A robot turns a full circle on its fixed base, against a stop that can shift. Design the sliding piece that the turning stop arm pushes along a greased track until it meets a rubber-like buffer. One per robot, 1,000 a year.

Heights are from the track's floor, radii from the vertical axis.

- Track: radii 101 to 139 mm, 30 mm deep.
- Cover plate: from 30 to 40 mm, with a curved slot 27.6 mm wide at 120 mm radius.
- Stop arm: its underside passes at 43 mm.
- Screw heads pass overhead at 59 mm and must not be touched.
- Buffers: 25 mm high and 85 mm long, centred 63° to either side, with square ends. The piece must meet each one flat after sliding 23° from the middle.
- Blow: 26 kN, rarely, in either direction.

The arm strikes high and the buffer resists low, so the piece wants to tip. I join a round pin to a long curved foot that stays under the cover plate. The foot is about 81 mm long at mid radius. The tipping moment, 26 kN × 38 mm, then lifts the cover with 12 to 13 kN.

The pin is 26 mm across and ends at 57.5 mm, which leaves 14 mm of contact with the arm below its chamfer and 1.5 mm under the screw heads. Its root bends under 26,000 × 20.5 / 1,726 = 309 MPa. Mild steel would yield, so I use tempered 42CrMo4.

The foot has 0.3 mm of play at each side and on top. Its ends are cut parallel to the buffer faces, not radially, so they land flat. The blank is sawn from flat bar, turned above the foot and milled round it, then zinc plated.

The part in CadQuery (millimetres):

```python
"""Stop pin."""

import math
import cadquery as cq


def polar(radius, angle, about=(0, 0)):
    return about[0] + radius * math.cos(math.radians(angle)), about[1] + radius * math.sin(math.radians(angle))


def sector(inner, outer, half, r, back=0):
    """Part of a ring, even about x. Its ends lie so far back from the rays at that angle."""
    ends = [(*polar(radius, half - math.degrees(math.asin((back + r) / radius))), r) for radius in (outer - r + 0.02, inner + r + 0.02)]
    return [(0, 0, outer), *ends, (0, 0, -inner), *((u, -v, r) for u, v, r in ends[::-1])]


def normals(circles):
    """The way that each straight of an outline looks, in degrees."""
    return [math.degrees(math.atan2(b[1] - a[1], b[0] - a[0]) - math.acos((a[2] - b[2]) / math.dist(a[:2], b[:2]))) for a, b in zip(circles, circles[1:] + circles[:1])]


LEAD_IN = 0.5
STOP_R, STOP_Z, STOP_D, STOP_TOP, STOP_SUNK, STOP_SLOT_W = 120, 140, 26, 167.5, 30, 38
STOP_PLAY = 23
STOP_BUFFER_AT = 63
STOP_BUFFER = (30, 85, 25)
STOP_FLOOR = STOP_Z - STOP_SUNK
STOP_FOOT = sector(STOP_R - STOP_SLOT_W / 2 + 0.3, STOP_R + STOP_SLOT_W / 2 - 0.3, STOP_BUFFER_AT - STOP_PLAY, 2, STOP_BUFFER[1] / 2)  # its ends meet the buffers square
STOP_FOOT_H = STOP_SUNK - 0.3


def tangents(circles):
    """For each circle of an outline: where its arc begins, its middle, and where it ends."""
    ways, arcs = normals(circles), []
    for c, start, end in zip(circles, ways[-1:] + ways, ways):
        sweep = (end - start) % 360 if c[2] > 0 else -((start - end) % 360)
        arcs.append([polar(c[2], start + sweep * part, c) for part in (0, 0.5, 1)])
    return arcs


def outline(circles):
    arcs = tangents(circles)
    wire = cq.Workplane("XY").moveTo(*arcs[-1][2])
    for start, middle, end in arcs:
        wire = wire.lineTo(*start).threePointArc(middle, end)
    return wire.close()


pin = (
    cq.Workplane("XY")
    .center(STOP_R, 0)
    .circle(STOP_D / 2)
    .extrude(STOP_TOP - STOP_FLOOR)
    .faces(">Z")
    .edges()
    .chamfer(LEAD_IN)
)
stop = outline(STOP_FOOT).extrude(STOP_FOOT_H).union(pin)

result = stop
```
